- An optical encoder reads a glass disc that turns under a circuit board. This part closes the gap round the board's edge against dust, and holds the light source over the disc's tracks.
- Datum: the board's top face, on the axis; depths are downward.
- Board: 60 mm across, 1.6 thick, with a notch 9 wide from 15.5 off the axis out to the edge.
- Light source: a can 4.7 across with a 5.4 rim that seats level with the datum. The lens reaches 4.1 down. Its axis lies in the notch, 19.5 off centre.
- Disc: 44 across, top face at 4.7, turning at up to 3000 rpm.
- Housing below: a round step 60.2 across, from 9.6 down to 10.6, where the deck widens.
- Screw heads allow 65 mm across.
- It comes off together with the board. 20,000 a year.

Both jobs depend on the board's position, so one piece, glued to the board, does both. It is moulded in PBT-GF30, which takes up little moisture and so keeps the light source in place.

The ring fits round the board with 0.1 mm to spare and hangs 10.4 deep. It laps 0.8 over the housing's step but stays 0.2 off the deck, so it can't prop up the board. The wall is 1.2 mm at the foot and 1.45 at the top, which gives draft on both faces.

An arm 8.6 wide fills the board's notch, flush with both its faces. The can drops into a 4.8 mm hole and rests on its rim. Since 1.6 mm of arm would guide it poorly, a boss 7.2 across carries the hole another 2.2 down. The boss ends 0.9 mm above the disc, higher than the lens, so it doesn't shade the beam.

The part in CadQuery (millimetres):

```python
"""Dust ring. A ring round the main board, with the arm that holds the emitter over the disc.

Z points up from the ring's foot, so the board's top face lies at z = DUST_RING_H, 10.4. BOARD_AT and DUST_RING_AT are heights over the housing's mounting face.
"""

import cadquery as cq

HOUSING_EAR_T = 2.5
TRACK_R = 19.5
BOARD_D = 60
BOARD_T = 1.6
BOARD_AT = 11.5
BOARD_NOTCH_W = 9
BOARD_NOTCH_TO = -15.5
EMITTER_D = 4.7
DUST_RING_AT = HOUSING_EAR_T + 0.2  # it hangs on the main board and laps over the deck's step
DUST_RING_H = BOARD_AT + BOARD_T - DUST_RING_AT


def half_section(corners):
    """A closed profile to revolve about Z. A corner is (diameter, z)."""
    return cq.Workplane("XZ").polyline([(d / 2, z) for d, z in corners]).close()


def cone(d, start, end, draft, at):
    """A drafted boss, d across at z = start, that narrows downward to z = end."""
    return cq.Workplane("YX", origin=(*at, start)).circle(d / 2).extrude(start - end, taper=draft)


ring = half_section(
    [(BOARD_D + 0.45, 0), (BOARD_D + 2.85, 0), (BOARD_D + 3.1, DUST_RING_H), (BOARD_D + 0.2, DUST_RING_H)]
).revolve(360, (0, 0, 0), (0, 1, 0))

# The arm is drawn on the top face and narrows downward; YX looks down, with its x along y.
arm_l = BOARD_D / 2 + BOARD_NOTCH_TO + 0.6
arm = (
    cq.Workplane("YX", origin=(0, BOARD_NOTCH_TO - 0.2 - arm_l / 2, DUST_RING_H))
    .placeSketch(cq.Sketch().rect(arm_l, BOARD_NOTCH_W - 0.4).vertices().fillet(1))
    .extrude(BOARD_T, taper=1)
)

result = (
    ring.union(arm)
    .union(cone(EMITTER_D + 2.5, DUST_RING_H - BOARD_T, DUST_RING_H - 3.8, 1, (0, -TRACK_R)))
    .copyWorkplane(cq.Workplane("XY", origin=(0, 0, DUST_RING_H)))
    .pushPoints([(0, -TRACK_R)])
    .hole(EMITTER_D + 0.1)
)
```
